The front half of the clamp that holds a drop handlebar to its stem. Origin: the bar's axis at mid-width, x across, z up.

- The bar is 31.8 mm across here.
- The stem's half is 38 mm wide. Its face stands 1 mm behind the bar's axis and has four M5 threads at x = 13 and -13, z = 21 and -21.
- The screws have heads 8.5 mm across and go in from the front.
- A hand pushes down with 500 N, about 150 mm ahead of the bar, and the bar must not turn.
- The plate comes off whenever the bar is changed. Rain and sweat.
- 10,000 a year.

The hand twists the bar with 75 Nm. At a friction of 0.15 on both halves of the clamp this takes 75 / (0.15 x 2 x 0.0159) = 15.7 kN, or about 3.9 kN a screw, so the screws' ears must be stiff.

They are 10 mm thick, while the arch over the bar is 3.5 mm. The back face stops 1 mm ahead of the axis; the 2 mm gap to the stem lets the screws squeeze the bar and not the stem.

All this is one section, so the plate is a 38 mm slice of a 6061 extrusion. A 14 mm notch with a round root, above and below, leaves four ears 12 mm wide, enough for the screw heads. Holes of 5.5 mm are drilled in a jig, and the plate is anodised.

CAD program (CadQuery, mm):

```python
"""Face plate."""

from math import sqrt
import cadquery as cq

CLEAR_5 = 5.5
STEM_W = 38
CLAMP_GAP = 2
CLAMP_D, PLATE_T, EAR_X, EAR_Z, EAR_W = 31.8, 10, 13, 21, 12  # 31.8 mm bar clamp
EAR_ROOT, EAR_GAP = 20, 2 * EAR_X - EAR_W

plate = (
    cq.Workplane("YZ")
    .center(CLAMP_GAP / 2 + PLATE_T / 2, 0)
    .rect(PLATE_T, 2 * EAR_Z + EAR_W)
    .extrude(STEM_W / 2, both=True)
    .edges("|X")
    .fillet(1.5)
)

outer_r = CLAMP_D / 2 + 3.5
half_chord = sqrt(outer_r**2 - (CLAMP_GAP / 2) ** 2)
saddle = (
    cq.Workplane("YZ")
    .moveTo(CLAMP_GAP / 2, -half_chord)
    .threePointArc((outer_r, 0), (CLAMP_GAP / 2, half_chord))
    .close()
    .extrude(STEM_W / 2, both=True)
)

bore = cq.Workplane("YZ").circle(CLAMP_D / 2).extrude(STEM_W, both=True)

# between the ears
slots = (
    cq.Workplane("XZ")
    .pushPoints([(0, EAR_ROOT + EAR_GAP), (0, -EAR_ROOT - EAR_GAP)])
    .slot2D(2 * EAR_GAP, EAR_GAP, 90)
    .extrude(-CLAMP_D)
)

plate_holes = (
    cq.Workplane("XZ")
    .rarray(2 * EAR_X, 2 * EAR_Z, 2, 2)
    .circle(CLEAR_5 / 2)
    .extrude(-(CLAMP_GAP / 2 + PLATE_T))
)

result = plate.union(saddle).cut(bore).cut(slots).cut(plate_holes)
```
